Two gears slide together on a shaft to change a drill's speed range; this part is the smaller one and carries the larger. Heights count from the larger gear's lower face. That gear has 46 teeth, is 12 mm wide, bored 30 mm and keyed 4 x 4 x 10; its pinion spans 0 to 12 mm. The shaft is 19.94 mm with a 6 x 6 key. A fork 3.2 mm thick, its middle at 13.75 mm, moves the pair up by 17 mm, until this part's teeth mesh with a 32-tooth gear of module 1.25, shift -0.4, at 32.5 to 37 mm, on centres of 38.125 mm. The two ranges must never be engaged together. When the overload clutch slips, the larger gear passes on 65 N m and this part's own teeth 19 N m. It runs in oil at up to 1,480 rpm; 2,000 a year.

The centres leave 29 teeth with a shift of +0.4. They carry 19 N m / 18.1 mm = 1.05 kN, so a face of 4.5 mm is enough in 16MnCr5, hobbed and case-hardened.

From below come a 12 mm seat for the large gear, a 3.5 mm groove for the fork and then the teeth, which end at 20 mm. After 12 mm of travel the large gear has left its pinion, and these teeth are still 0.5 mm short of theirs. Their tips are chamfered by 0.8 mm to find the gaps.

The seat is ground to 30.05 mm, a press fit for the large gear's bore. The groove's floor is 32 mm, which gives that gear a shoulder. The two keys lie on opposite sides: the shaft's keyway reaches a radius of 12.8 mm and the hub's seat goes down to 12.5, so on one side they would break into each other.

CAD program (FreeCAD, mm):

```python
"""Range gear."""

import math
import FreeCAD as App
import Part
from FreeCAD import Vector

Z = Vector(0, 0, 1)
TIGHT = 0.03  # off the seat of a bought seal, needle cup, key or pin
RELIEF_R = 0.5
KEY_CORNER, KEYWAY_CORNER = 0.2, 0.5  # in the shaft, in the hub
B_HIGH = (1.25, 32, 29, -0.4)
BACKLASH = 0.06  # off each tooth
B_W = 12
B_HIGH_W = 4.5
FORK_GROOVE = 3.5
OUTPUT_D = 20
B_HUB = 30
HUB_STEP = 2
B_KEY = (6, 6, 36)
B_WHEEL_KEY = (4, 4, 10)
KEY_DEPTH = {4: (2.5, 1.8), 5: (3, 2.3), 6: (3.5, 2.8), 8: (4, 3.3)}  # in the shaft, in the hub
MESH_LEAD = 0.8
BORE_LEAD = 0.2
SHRUNK, KEY_PLAY = 0.05, 0.06  # onto the hub of a wheel that is pressed on warm; onto a keyway that slides


def outline(*corners):
    """A polygon of (u, v) or (u, v, corner radius)."""
    points = [Vector(c[0], c[1], 0) for c in corners]
    bends = []
    for i, corner in enumerate(corners):
        point = points[i]
        if len(corner) == 2:
            bends.append((point,))
            continue
        r = corner[2]
        back = (points[i - 1] - point).normalize()
        ahead = (points[(i + 1) % len(points)] - point).normalize()
        half = back.getAngle(ahead) / 2
        start = point + back * (r / math.tan(half))
        middle = point + (back + ahead).normalize() * (r / math.sin(half) - r)
        end = point + ahead * (r / math.tan(half))
        bends.append((start, middle, end))
    edges = []
    for bend, following in zip(bends, bends[1:] + bends[:1]):
        if len(bend) == 3:
            edges.append(Part.Arc(*bend).toShape())
        edges.append(Part.makeLine(bend[-1], following[0]))
    return Part.Face(Part.Wire(edges))


def turned(*profile):
    """A closed profile of (diameter, z) or (diameter, z, corner radius), turned about z."""
    face = outline(*((p[0] / 2, *p[1:]) for p in profile))
    face.rotate(Vector(0, 0, 0), Vector(1, 0, 0), 90)
    return face.revolve(Vector(0, 0, 0), Z, 360)


def keyseat(d, key, z, angle=0):
    x = d / 2 - KEY_DEPTH[key[0]][0]
    r = (key[0] - TIGHT) / 2
    half = (key[2] + 0.2) / 2
    low, high = z - half + r, z + half - r
    slot = Part.Wire([
        Part.makeLine(Vector(x, r, low), Vector(x, r, high)),
        Part.Arc(Vector(x, r, high), Vector(x, 0, z + half), Vector(x, -r, high)).toShape(),
        Part.makeLine(Vector(x, -r, high), Vector(x, -r, low)),
        Part.Arc(Vector(x, -r, low), Vector(x, 0, z - half), Vector(x, r, low)).toShape(),
    ])
    seat = Part.Face(slot).extrude(Vector(key[1], 0, 0))
    seat = seat.makeFillet(KEY_CORNER, [e for e in seat.Edges if e.BoundBox.XMax < x + 0.01])
    return seat.rotated(Vector(0, 0, 0), Z, angle)


def keyway(d, key, play):
    """DIN 6885, in a hub."""
    half, floor = (key[0] + play) / 2, d / 2 + KEY_DEPTH[key[0]][1]
    return (0, -half), (floor, -half, KEYWAY_CORNER), (floor, half, KEYWAY_CORNER), (0, half)


def gear_bore(d, length, key, play):
    bore = turned((0, 0), (d + 2 * BORE_LEAD, 0), (d, BORE_LEAD), (d, length - BORE_LEAD), (d + 2 * BORE_LEAD, length), (0, length))
    return bore, outline(*keyway(d, key, play)).extrude(Z * length)


def tip_d(module, count, shift):
    return module * (count + 2 + 2 * shift)


def tooth_section(module, count, shift, z, backlash):
    """Hobbed involute teeth of 20 degrees, one of them on +x."""
    pressure, pitch = math.radians(20), module * count / 2
    slope = math.tan(pressure)
    base, root, tip = pitch * math.cos(pressure), pitch - (1.25 - shift) * module, tip_d(module, count, shift) / 2
    half = (math.pi / 2 + 2 * shift * slope) / count - backlash / 2 / pitch
    foot, run_out = half + (pitch - root) * slope / pitch, (pitch - root) / slope
    form = math.hypot(root, run_out)
    flank = [(math.hypot(root, t), foot + t / pitch - math.atan(t / root)) for t in (0, 0.35 * run_out, 0.7 * run_out)]
    for r in (form + (tip - form) * k / 4 for k in range(5)):
        roll = math.acos(base / r)
        flank.append((r, half + slope - pressure - math.tan(roll) + roll))
    step = 2 * math.pi / count

    def polar(r, angle):
        return Vector(r * math.cos(angle), r * math.sin(angle), z)

    def spline(points):
        curve = Part.BSplineCurve()
        curve.interpolate(points)
        return curve.toShape()

    rim = []
    for middle in (k * step for k in range(count)):
        rising, falling = ([polar(r, middle + side * a) for r, a in flank] for side in (-1, 1))
        rim += [
            spline(rising),
            Part.Arc(rising[-1], polar(tip, middle), falling[-1]).toShape(),
            spline(falling[::-1]),
            Part.Arc(falling[0], polar(root, middle + step / 2), polar(root, middle + step - foot)).toShape(),
        ]
    return Part.Face(Part.Wire(rim))


def teeth(module, count, shift, z, width, lead):
    """Those that slide into mesh are chamfered by lead."""
    toothed = tooth_section(module, count, shift, z, BACKLASH).extrude(Z * width)
    tip = tip_d(module, count, shift) / 2
    for side, inward in ((z, 1), (z + width, -1)):
        toothed = toothed.cut(turned((2 * (tip - lead), side), (2 * (tip + 1), side), (2 * (tip + 1), side + inward * (lead + 1))))
    return toothed


def hub_profile(rim_z, hub):
    """Under the smaller gear of a sliding pair: the seat of the larger one, and the fork's groove."""
    shoulder = rim_z - FORK_GROOVE
    return (hub - 0.5, 0), (hub + SHRUNK, 0.8), (hub + SHRUNK, shoulder), (hub + HUB_STEP, shoulder), (hub + HUB_STEP, rim_z, RELIEF_R)


def wheel_key_z(key):
    return key[2] / 2 + 1


rim_z = B_W + FORK_GROOVE
hub = B_HUB
shaft = OUTPUT_D
key = B_KEY
wheel_key = B_WHEEL_KEY

gear = turned((0, 0), *hub_profile(rim_z, hub), (hub + HUB_STEP + 2.1 * RELIEF_R, rim_z), (0, rim_z + 1))
gear = gear.fuse(teeth(B_HIGH[0], B_HIGH[2], -B_HIGH[3], rim_z, B_HIGH_W, MESH_LEAD)).removeSplitter()
for tool in gear_bore(shaft, rim_z + B_HIGH_W, key, KEY_PLAY):
    gear = gear.cut(tool)
gear = gear.cut(keyseat(hub, wheel_key, wheel_key_z(wheel_key), 180))

result = gear
Part.show(result)
```
